This plate holds an electric thruster flat against a boat's hull. Datum: the plate's middle, x forward, hull face at z = 0.

- Two straps of 30 mm webbing, centred at x = ±62.5, cross the face away from the hull and pull the plate to it.
- Four hexagon posts, 8 mm across flats with M5 threads 12 mm deep, stand on that face at x = ±35, y = ±26.
- A controller case, 88 × 40 mm, lies between the posts, centred. Rubber buffers press it down. It sheds heat through its underside, so cover no more of that than holding it takes.
- An 8 mm cable runs aft at y = 5.5. Its clip sits at x = -88.5 and takes an M5 screw at y = -7.
- Thrust: 113 N either way, 122 mm from the hull. Grounding: 450 N aft at the same height.
- Salt water, sand; carried by hand, so light.
- Nothing may stand proud towards the hull.
- 300 a year.

Grounding tips the plate with 450 × 122 = 55 N m, which the straps take as about 440 N over their 125 mm spacing. I mill it from 8 mm of 6061-T6 and anodise it; at 300 a year that needs no tooling.

Four notches, 35 mm wide, locate the webbing with 5 mm to spare, and their inner corners are rounded at 3.2 mm. The M5 screws for the posts are countersunk from below, so the hull face stays flat.

The case sits in a pocket 90 × 41 mm and 2 mm deep, which ends where the strap lanes begin. Under it a 78 × 32 mm window bares its floor and leaves a ledge of 4 mm along each side of the case; against a flat hull the water there hardly moves. Two pockets, 5 mm deep in the hull side, save about 35 g and leave 3 mm under the straps. The plate runs on to x = ±98, which gives the cable clip its tapped hole behind the rear strap.

The model, in CadQuery:

```python
"""Bracket."""

import math
import cadquery as cq

CLEAR = {3: 3.4, 4: 4.5, 5: 5.5}  # ISO 273 clearance holes
SINK = {3: 6.72, 4: 8.96, 5: 11.2}  # ISO 10642 heads
BEAM, BEAM_X, SIDE_R = 90, 63, 245
PLATE_ROUND = 1
BRACKET_T = 8
NOTCH_FROM, NOTCH_W, NOTCH_Y, NOTCH_R = 45, 35, 24.5, 3.2  # for webbing to 35 wide
HOOK_X, WAIST_X, WAIST_Y, BRACKET_END = 85, 88, 21, 98
WING_R, HOOK_R, WAIST_R = 5, 2, 12
SEAT_L, SEAT_W, SEAT_DEPTH, SEAT_R = 90, 41, 2, 2  # locates the controller case between the straps' lanes
WINDOW_L, WINDOW_W = 78, 32  # lets the water cool the case's floor
POCKET_R = 5.5
BRACKET_POCKET_X, BRACKET_POCKET_L, BRACKET_POCKET_W, BRACKET_POCKET_DEPTH = 66, 34, 38, 5
P_CLIP_X, P_CLIP_Y, P_CLIP_M = -88.5, 5.5, 5  # from the bracket's middle
P_CLIP_SCREW_AT = 12.5
POST_M = 5
POST_PITCH_X, POST_PITCH_Y = 70, 52
CASE_Z = BRACKET_T - SEAT_DEPTH


def half_beam(x):
    """Half the width across the plate's curved sides at x, which counts here from 63 mm aft of the plate's middle."""
    return BEAM / 2 - SIDE_R + math.sqrt(SIDE_R**2 - (x - BEAM_X) ** 2)


def strap_outline():
    """The bracket's plan, about its own middle."""
    side = lambda x: half_beam(BEAM_X + x)
    hook = NOTCH_FROM + NOTCH_W
    corners = [(NOTCH_FROM, side(NOTCH_FROM), WING_R), (NOTCH_FROM, NOTCH_Y, NOTCH_R), (hook, NOTCH_Y, NOTCH_R),
               (hook, side(hook), HOOK_R), (HOOK_X, side(HOOK_X), HOOK_R), (WAIST_X, WAIST_Y, WAIST_R)]
    points = [(x, y) for x, y, _ in corners]

    # each pass draws a long side and the end that follows it
    outline = cq.Workplane("XY").moveTo(*points[0])
    for s in (1, -1):
        outline = outline.threePointArc((0, s * side(0)), (-s * points[0][0], s * points[0][1]))
        for x, y in points[1:]:
            outline = outline.lineTo(-s * x, s * y)
        outline = outline.threePointArc((-s * BRACKET_END, 0), (-s * WAIST_X, -s * WAIST_Y))
        for x, y in reversed(points[:-1]):
            outline = outline.lineTo(-s * x, -s * y)

    plan = cq.Face.makeFromWires(outline.close().val())
    for x, y, radius in corners:
        plan = plan.fillet2D(radius, [v for v in plan.Vertices() if math.dist((abs(v.X), abs(v.Y)), (x, y)) < 0.01])
    return plan


def bracket_pockets():
    return (
        cq.Workplane("XY")
        .rarray(2 * BRACKET_POCKET_X, 1, 2, 1)
        .rect(BRACKET_POCKET_L, BRACKET_POCKET_W)
        .extrude(BRACKET_POCKET_DEPTH)
        .edges("|Z")
        .fillet(POCKET_R)
    )


def bracket_window():
    return cq.Workplane("XY").rect(WINDOW_L, WINDOW_W).extrude(BRACKET_T).edges("|Z").fillet(POCKET_R)


def case_seat():
    return (
        cq.Workplane("XY")
        .workplane(offset=CASE_Z)
        .rect(SEAT_L, SEAT_W)
        .extrude(SEAT_DEPTH)
        .edges("|Z")
        .fillet(SEAT_R)
    )


POSTS = [(i * POST_PITCH_X / 2, j * POST_PITCH_Y / 2) for i in (-1, 1) for j in (-1, 1)]
P_CLIP_SCREW = (P_CLIP_X, P_CLIP_Y - P_CLIP_SCREW_AT)


bracket = (
    cq.Workplane("XY")
    .add(strap_outline())
    .extrude(BRACKET_T)
    .faces(">Z")
    .edges()
    .fillet(PLATE_ROUND)
    .cut(bracket_window())
    .cut(bracket_pockets())
    .faces("<Z")
    .workplane(origin=(0, 0, 0))
    .pushPoints(POSTS)
    .cskHole(CLEAR[POST_M], SINK[POST_M], 90)
    .cut(case_seat())
    .cut(cq.Workplane("XY").moveTo(*P_CLIP_SCREW).circle(P_CLIP_M / 2).extrude(BRACKET_T))
)

result = bracket
```
